A hub motor's fixed axle, 20 mm across, lies in an open-bottomed slot of an aluminium hanger 22 mm wide, and something must clamp it there. The axle has a flat 8 mm below its centre, 12 mm wide and as long as the hanger is wide. The hanger's underside lies 7.5 mm below the same centre, with M6 threads 13 mm deep at 18 mm to either side. The motor's reaction torque peaks at 30 N m and must not rock the axle. Nothing may hang lower than 30 mm under the centre, and the place is wet and gritty. 200 a year.

A plain bar across the slot presses on the flat, which stands 0.5 mm below the hanger, so all the screw force goes into the axle. Two M6 screws at about 6 kN each give 12 kN. On a flat reaching 6 mm to each side this resists up to 72 N m before the axle tips, against the 30 N m asked.

The same force bends the bar. At mid-span the moment is 6,000 × (18 − 3) = 90 N m, and a section 22 wide and 10 thick sees 245 MPa. S355 takes that; at 8 mm thickness it would be 383 MPa and yield.

The bar is 54 mm long, which leaves 9 mm beyond each screw centre. It is laser-cut from plate, drilled 6.6 mm, tumbled and zinc-plated. With its screw heads it ends 24 mm under the axle's centre.

The model, in CadQuery:

```python
"""Axle cap. z = 0 is its underside; its top presses on the flat, and the axle's centre lies at z = 18, along y."""

import cadquery as cq

SIDES = (-1, 1)  # left, right
PASS = {2: 2.4, 2.5: 2.9, 3: 3.4, 4: 4.5, 5: 5.5, 6: 6.6, 8: 9}  # clearance holes of ISO coarse threads

ARM_W = 22
CAP_SCREWS = 18
CAP_T = 10

cap = (
    cq.Workplane("XY")
    .box(54, ARM_W, CAP_T, centered=(True, True, False))
    .edges("|Z")
    .fillet(3)
    .faces(">Z")
    .workplane(origin=(0, 0, CAP_T))
    .pushPoints([(s * CAP_SCREWS, 0) for s in SIDES])
    .hole(PASS[6])
)

result = cap
```
